- Carries a recapper's whole lifting head; 60 yearly.
- Datum: spindle field's middle, y rearward, mm. Screws M4, dowels 4.
- Gear case: screws (±40.5, ±40), dowels (±40.5, 0).
- Motor mount: (±53, ±20); dowels (±53, 10).
- Side bars below, carrying the bits: (±52, ±62); dowels (±52, 0).
- From below: mast (40, 77), (52, 77); actuators (±56, −92), (0, 80), screws 34 apart, front pairs at 45°; M8 post (0, −92).
- Gear bushes, 8 × 7, from above: x ±9, ±27 by y ±9, ±27, ±45; also (0, ±18), (±18, 0), (±18, ±36).
- Rod bushes, 7 × 4, from below: (±34.5, ±59.5).
- Ball nuts, 24 across, flanges 30 × 40 from below: (±84, 0), floating 0.5; screws on 22.6 squares.
- Side plates 167 apart, shims 0.46; screws y −96.5, −48, −36.
- Frame x ±101; bulkhead y 85, notch 50 wide; home sensor (−58, 82.5).
- Lift stalls at 1,500 N, also on buffers below (±28, 77).

The gears in the case take their centres from this plate, so it is milled from 6061 with every gear bush seat bored in one set-up. The seats are 7.99 for a press fit, with a 0.3 lead-in.

A thickness of 10 mm holds the 7 mm bushes and leaves 3 mm on each side of the M4 threads in its edges. If the lift stalls on the buffers, it bends the plate with 1,500 × 77 = 115 N m. On the line through the nuts 118 mm of plate remain, so the stress is 115,500 / (118 × 10² / 6) = 59 MPa.

Ears reach to x ±99.5 to seat the nuts, 1.5 short of the frame. The nut holes are 24.5, so the nuts find their own place before they are tightened. At the rear a tongue 48 wide enters the bulkhead's notch and carries the third actuator. The rear edge beside it, at y 82, passes the home sensor.

The part in build123d (millimetres):

```python
"""Head plate."""

import math
from build123d import *

WAY_X = 25
DOWEL_PRESS = 3.98
FIELD_Y = 193  # from the machine's front to the spindle field's middle; only CHEEK_SCREWS are measured from that front
SCREW_X = 84
NUT_D = 24
NUT_FLAT = 30
NUT_HOLES = 22.6
NUT_FLOAT = 0.5
GRID, COLUMNS, ROWS = 9, 8, 12  # ANSI/SLAS 4-2004 well positions
HEAD_T = 10
HEAD_FRONT = -113
HEAD_REAR = 82
HEAD_X = 83.5
CHEEK_SCREWS = [96.5, 145, 157]
SHIM_T = 0.46  # between cheek and head plate; one gauge thinner or thicker is taken if the gap measures so
BLOCK_W = 114
BAR_W, BAR_SCREWS = 10, 124
ROD_D = 5
RODS = (69, 119)
ACTUATOR_X = 56
ACTUATOR_Y = -92
ACTUATOR_HOLES = 34
REAR_ACTUATOR_Y = 80  # it balances the front pair, so that the push passes through the middle of the field
MAST_X = 46
MAST_Y = 77
MAST_SCREWS = 12
CASE_SCREWS = (81, 80)
MOUNT_SCREWS = (106, 40)
MOUNT_DOWEL_Y = 10
PITCH = {2.5: 0.45, 3: 0.5, 4: 0.7, 5: 0.8, 6: 1, 8: 1.25}
CLEAR = {3: 3.4, 4: 4.5, 5: 5.5, 6: 6.6}
HIGH = (Align.CENTER, Align.CENTER, Align.MAX)
UP = (0, 0, 1)
DOWN = (0, 0, -1)
RIGHT = (1, 0, 0)
BACK = (0, 1, 0)
SIDES = (-1, 1)


def polar(radius, degrees):
    return radius * math.cos(math.radians(degrees)), radius * math.sin(math.radians(degrees))


def square(w, h, x=0, y=0):
    """The corners of a rectangle about (x, y)."""
    return [(x + i * w / 2, y + j * h / 2) for j in SIDES for i in SIDES]


def mirrored(half):
    """A whole outline from its right half."""
    return half + [(-p[0], *p[1:]) for p in reversed(half)]


def facing(way, *point):
    """A place whose z axis points that way."""
    return Plane(point, x_dir=BACK if way[0] else RIGHT, z_dir=way).location


def level(z, points, way=UP):
    return [facing(way, x, y, z) for x, y in points]


def flank(x, points, way=RIGHT):
    return [facing(way, x, y, z) for y, z in points]


def both_flanks(x, points, out=1):
    """Places on the left and on the right, facing out (1) or in (-1)."""
    return [place for s in SIDES for place in flank(s * x, points, (s * out, 0, 0))]


def outline(corners):
    """A face from corners (x, y), or (x, y, radius) where they are rounded."""
    with BuildSketch(mode=Mode.PRIVATE) as sketch:
        Polygon(*[c[:2] for c in corners], align=None)
        for c in corners:
            if len(c) > 2:
                fillet(sketch.vertices().sort_by_distance((*c[:2], 0))[0], c[2])
    face = sketch.face()
    return face if face.normal_at().Z > 0 else -face


def prism(corners, start, end, plane=Plane.XY, mode=Mode.ADD):
    """Extrudes an outline between two heights over a plane."""
    extrude(plane.offset(start) * outline(corners), amount=end - start, dir=plane.z_dir, mode=mode)


def holes(places, d, depth, lead=0):
    """Holes into the face that each place lies on, with a lead-in."""
    with Locations(*places):
        Cylinder(d / 2, depth, align=HIGH, mode=Mode.SUBTRACT)
        if lead:
            Cone(d / 2, d / 2 + lead, lead, align=HIGH, mode=Mode.SUBTRACT)


def tapped(places, m, depth):
    """Blind threads; the tap drill goes three pitches deeper."""
    holes(places, m, depth)
    holes(places, round(m - PITCH[m], 1), depth + 3 * PITCH[m])


def pairs(x, ys):
    return [(s * x, y) for s in SIDES for y in ys]


PINIONS = [(GRID * (2 * i + 1 - COLUMNS / 2), GRID * (2 * j + 1 - ROWS / 2)) for j in range(ROWS // 2) for i in range(COLUMNS // 2)]  # each amid four spindles
IDLERS = [(2 * GRID * i, 2 * GRID * j) for i, j in ((0, -1), (-1, 0), (1, 0), (0, 1), (-1, -2), (1, -2), (-1, 2), (1, 2))]  # each amid four wheels
BAR_X = (BLOCK_W - BAR_W) / 2
BAR_BOLTS, BAR_DOWELS = square(2 * BAR_X, BAR_SCREWS), pairs(BAR_X, [0])
CASE_DOWELS, MOUNT_DOWELS = pairs(CASE_SCREWS[0] / 2, [0]), pairs(MOUNT_SCREWS[0] / 2, [MOUNT_DOWEL_Y])
PLATE_X = HEAD_X - SHIM_T
ACTUATORS, ACTUATOR_TURNS = pairs(ACTUATOR_X, [ACTUATOR_Y]) + [(0, REAR_ACTUATOR_Y)], (45, 45, 0)
ACTUATOR_BOLTS = [(x + u, y + v) for (x, y), a in zip(ACTUATORS, ACTUATOR_TURNS) for u, v in (polar(s * ACTUATOR_HOLES / 2, a) for s in SIDES)]
NUT_BOLTS = [p for s in SIDES for p in square(NUT_HOLES, NUT_HOLES, s * SCREW_X, 0)]
MAST_BOLTS = [(MAST_X + s * MAST_SCREWS / 2, MAST_Y) for s in SIDES]
GEAR_PIN = 6
BUSHES = {5: (7, 5, 11, 1), 6: (8, 8, 12, 1)}  # bore: outside, length, flange, its thickness
BUSH_SEAT = BUSHES[GEAR_PIN][0] - 0.01
NUT_SEAT = NUT_D + NUT_FLOAT
POST_HOLE = 9

ear = SCREW_X + NUT_FLAT / 2 + 0.5
with BuildPart() as part:
    prism(mirrored([(76, HEAD_FRONT, 2), (PLATE_X, HEAD_FRONT + 10, 2), (PLATE_X, -23, 5.5), (ear, -23, 4), (ear, 23, 4), (66, 40, 10), (66, HEAD_REAR, 4), (WAY_X - 1, HEAD_REAR, 5.5), (WAY_X - 1, REAR_ACTUATOR_Y + 13, 4)]), 0, HEAD_T)
    holes(level(HEAD_T, PINIONS + IDLERS), BUSH_SEAT, HEAD_T, 0.3)
    holes(level(0, square(*RODS), DOWN), BUSHES[ROD_D][0], HEAD_T, 0.3)
    holes(level(0, pairs(SCREW_X, [0]), DOWN), NUT_SEAT, HEAD_T, 0.5)
    holes(level(HEAD_T, BAR_DOWELS + CASE_DOWELS + MOUNT_DOWELS), DOWEL_PRESS, HEAD_T)
    holes(level(HEAD_T, BAR_BOLTS + NUT_BOLTS + square(*CASE_SCREWS) + square(*MOUNT_SCREWS)), 4, HEAD_T)
    holes(level(HEAD_T, ACTUATOR_BOLTS + MAST_BOLTS), CLEAR[4], HEAD_T)
    holes(level(HEAD_T, [(0, ACTUATOR_Y)]), POST_HOLE, HEAD_T)
    tapped(both_flanks(PLATE_X, [(y - FIELD_Y, HEAD_T / 2) for y in CHEEK_SCREWS]), 4, 9.5)

result = part.part
```
